An underwater vehicle's cage has two horizontal rings, one above the other. This part joins them at each side, and on the bow pair it also carries lamp arms.

Datum: the lower ring's axis.
- Both rings are 22 mm tube and run fore and aft here. The upper ring's axis is 346 mm up and 22 mm outboard.
- A 16 mm side rail joins it at 189 mm up; its axis lies 47 mm outboard.
- Lamp clamps, 38 mm tall, are centred 89 and 281 mm up. They need a straight, vertical seat on the rail's line.
- The rings are laid in vertically during assembly.
- Worst load: 660 N vertical pull in a crane snatch.
- Sea water and deck knocks. 80 a year.

The part has to step outboard, run straight past the rail and both clamps, and step back in. One bent tube does that with no extra joints. I use 316, 20 x 1.5 mm, which needs no coating after welding.

If one upright takes the whole 660 N, its vertical leg stands 47 mm off the lower joint: 31 N m on a section modulus of 375 mm³ is 83 MPa, plus 8 MPa of direct pull, against 205.

Both ends lean in at 45 degrees. With knees of 50 mm radius the straight part runs from 68 to 300 mm above the datum, and the clamps need 70 to 300. A larger radius would put a clamp on a bend.

Each end has a 22 mm wide cope, open vertically so that the ring drops in. Only 15 mm of straight remains at the upper end, too little for a bender's clamp, so that leg is bent long and cut back with its cope.

The model, in build123d:

```python
"""Upright. z = 0 lies 79 mm below the lower ring's axis; x = 0 is the vertical leg's axis, 47 mm outboard of that ring, and +x points outboard."""

import math
from build123d import *

RING_D = 22
POST_D = 20
TUBE_WALL = 1.5
UPPER_W = 634
UPPER_Z = 425
LOWER_W = 590
LOWER_Z = 79
UPRIGHT_X = 342
UPRIGHT_LEAN = 45
KNEE_R = 50


def tube_run(corners, radius, d, wall=0):
    """The section and the path of a bent tube or rod."""
    with BuildLine() as line:
        FilletPolyline(*corners, radius=radius)
    with BuildSketch(Plane(corners[0], z_dir=Vector(corners[1]) - Vector(corners[0]))) as section:
        Circle(d / 2)
        if wall:
            Circle(d / 2 - wall, mode=Mode.SUBTRACT)
    return section.sketch, line.wire()


def standing_path(low, high, lean):
    """A standing tube that bends in by low and high to the two rings."""
    rise = 1 / math.tan(math.radians(lean))
    return [(-low, 0, LOWER_Z), (0, 0, LOWER_Z + low * rise), (0, 0, UPPER_Z - high * rise), (-high, 0, UPPER_Z)]


UPRIGHT_PATH = standing_path(UPRIGHT_X - LOWER_W / 2, UPRIGHT_X - UPPER_W / 2, UPRIGHT_LEAN)
path = UPRIGHT_PATH

with BuildPart() as part:
    sweep(*tube_run(path, KNEE_R, POST_D, TUBE_WALL))
    with BuildSketch(Plane.XZ):  # copes, open along z so that the rings drop in
        for (x, _, z), way in ((path[0], -1), (path[-1], 1)):
            with Locations((x, z + way * RING_D / 2)):
                SlotCenterToCenter(RING_D, RING_D, rotation=90)
    extrude(amount=POST_D, both=True, mode=Mode.SUBTRACT)

result = part.part
```
